Lower of two plates, 56 mm apart, that form a spraying quadcopter's centre frame. 240 a year; wet, dusty work.

Positions in mm from the rotors' centre, x aft, y right:
- Arm sockets at (-240.4, ±101.4), turned ±125°, and (-119.6, ±111.9), turned ±33.5°. In each socket's axes: M4 at x -31, 0, 31 and y ±18; 5 mm pins at (-15.5, 18), (15.5, -18). Each rear socket loads the plate in its plane with 3.4 kN, a front one with less.
- Rails: M4 at (-40, ±128), (-22, ±128); 5 mm pin at (-31, ±128), 2.2 kN on landing.
- Posts, M4: (-380, ±64), (-232, ±145), (-134, ±145), (-113, ±42).
- Front legs, M4: x -316 ±15, y ±(115 ±10).
- Pumps, M4: (-215, ±33), (-161, ±33).
- Filter: 18 mm neck at (-89, 0), M4 at y ±21.
- Standoffs, 4.2 mm seats: x -281, -228, -133, y ±38.
- 4 mm pegs: (-360, ±56), (-172, ±56).
- 12 mm grommet holes: (-260, ±68), (-176, ±134).

The pins settle the plate. A rear socket's 3.4 kN goes through two of them, so a 5 mm pin puts 1.7 kN on the edge of its hole. In 2.5 mm plate that is 135 MPa, which 6061-T6 bears.

The screws pass through 4.5 mm holes with play, so they clamp while the pins locate and take the shear.

At the rails, the pin's hole stands 4.25 mm from the screw hole on either side. The landing load of 2.2 kN shears two strips of 4.25 x 2.5 mm: 104 MPa.

The piece is flat, so one laser program cuts the outline and the clearance holes. The seats for pins and standoffs are drilled afterwards, because they need a true, round bore. Two tongues reach back to x = -16 for the rails, with the plate cut back to x = -70 between them. The filter's neck gets a 19 mm hole. Black anodising guards against the spray.

The model, in CadQuery:

```python
"""Bottom deck."""

import cadquery as cq

SIDES = (-1, 1)
CLEAR = {2.5: 2.9, 3: 3.4, 4: 4.5, 5: 5.5, 6: 6.6}


def both(spots):
    """The spots and their twins across the centre plane."""
    return [(x, side * y, *rest) for side in SIDES for x, y, *rest in spots]


def whole(half):
    """A symmetric outline from its corners on the right side."""
    return [*half, *[(x, -y, *r) for x, y, *r in reversed(half) if y]]


MOTOR_XY = 565
ARM_Z = 278
FRONT_ARM = dict(front=True, sweep=125, socket=566)
REAR_ARM = dict(front=False, sweep=33.5, socket=821)
ARMS = [dict(side=side, **arm) for arm in (FRONT_ARM, REAR_ARM) for side in SIDES]


def pod(arm):
    """The arm's frame."""
    x = -MOTOR_XY if arm["front"] else MOTOR_XY
    return cq.Location((x, arm["side"] * MOTOR_XY, ARM_Z), (0, 0, 1), arm["side"] * arm["sweep"])


def point(frame, x=0, y=0, z=0):
    return (frame * cq.Location((x, y, z))).toTuple()[0]


DECK, DECK_GAP = 2.5, 56
FLOOR_Z = ARM_Z - DECK_GAP / 2
BELLY_Z = FLOOR_Z - DECK
BOTTOM_DECK = whole([(-398, 56, 15), (-350, 141, 10), (-250, 153, 20), (-122, 153, 10), (-108, 164, 8), (-79, 121, 6), (-52, 136, 8), (-16, 136, 3), (-16, 114, 3), (-70, 76, 10)])
SHEET = 2
SOCKET_PITCH = (31, 36)
SOCKET_SPOTS = both([(k * SOCKET_PITCH[0], SOCKET_PITCH[1] / 2) for k in (-1, 0, 1)])
FRAME_PIN_D = 5
SOCKET_PIN_SPOTS = [(side * SOCKET_PITCH[0] / 2, -side * SOCKET_PITCH[1] / 2) for side in SIDES]
SOCKETS = [pod(a) * cq.Location((-a["socket"], 0, 0)) for a in ARMS]
SOCKET_SCREWS = [point(frame, x, y)[:2] for frame in SOCKETS for x, y in SOCKET_SPOTS]
SOCKET_PINS = [point(frame, x, y)[:2] for frame in SOCKETS for x, y in SOCKET_PIN_SPOTS]
CLINCH_D = 4.2  # the hole for an M3 self-clinching nut or standoff
POST = 10
COVER_Y = 150
COVER_POST_X = (-232, -134)
BULKHEAD_X = -107
BULKHEAD_POST_Y = 42
SIDE_POSTS = both([(x, COVER_Y - POST / 2) for x in COVER_POST_X])
END_POSTS = both([(BULKHEAD_X - (SHEET + POST) / 2, BULKHEAD_POST_Y), (-380, 64)])
RAIL_Y = 128
RAIL_BOTTOM_X = (-40, -22)
RAIL_BOTTOM_PIN_X = sum(RAIL_BOTTOM_X) / 2
LEG_PLATE_AT = (-316, 115)
LEG_PLATE_THREADS = both([(side * 15, 10) for side in SIDES])
FRONT_LEG_SCREWS = [(LEG_PLATE_AT[0] + x, LEG_PLATE_AT[1] + y) for x, y in LEG_PLATE_THREADS]
PUMP_X = -188
PUMP_GAP = 24
PUMP_WEB = PUMP_GAP / 2 + SHEET
PUMP_HANGERS = both([(PUMP_WEB + 13, 33)])
PUMPS = [cq.Location((PUMP_X, 0, 0), (0, 0, 1), turn) for turn in (180, 0)]
FILTER_X = -89
FILTER_SCREW_Y = 21
COUPLING_D = 18
BOARD_SCREWS = both([(-281, 38), (-228, 38), (-133, 38)])
PUMP_LEAD_HOLES = both([(-260, 68)])
COAX_HOLES = both([(-176, 134)])
LEAD_HOLE_D = 12
ROOM_FEET = both([(-360, 56), (-172, 56)])
ROOM_PEG_D = 4
DECK_SCREWS = SIDE_POSTS + END_POSTS
HANGER_SCREWS = [point(p, x, y)[:2] for p in PUMPS for x, y in PUMP_HANGERS]
BOTTOM_DECK_HOLES = [(SOCKET_SCREWS + DECK_SCREWS + HANGER_SCREWS + both([(x, RAIL_Y) for x in RAIL_BOTTOM_X] + FRONT_LEG_SCREWS + [(FILTER_X, FILTER_SCREW_Y)]), CLEAR[4]),
                     (PUMP_LEAD_HOLES + COAX_HOLES, LEAD_HOLE_D), ([(FILTER_X, 0)], COUPLING_D + 1),
                     (ROOM_FEET, ROOM_PEG_D + 0.5)]
BOTTOM_DECK_PINS = (SOCKET_PINS + both([(RAIL_BOTTOM_PIN_X, RAIL_Y)]), FRAME_PIN_D)
STANDOFF_HOLES = (BOARD_SCREWS, CLINCH_D)


deck = cq.Workplane("XY", origin=(0, 0, BELLY_Z)).polyline([c[:2] for c in BOTTOM_DECK]).close().extrude(DECK)
for x, y, radius in BOTTOM_DECK:
    deck = deck.edges(cq.selectors.NearestToPointSelector((x, y, BELLY_Z + DECK / 2))).fillet(radius)

for spots, d in [*BOTTOM_DECK_HOLES, STANDOFF_HOLES, BOTTOM_DECK_PINS]:
    deck = deck.pushPoints(spots).circle(d / 2).cutBlind(DECK)

result = deck
```
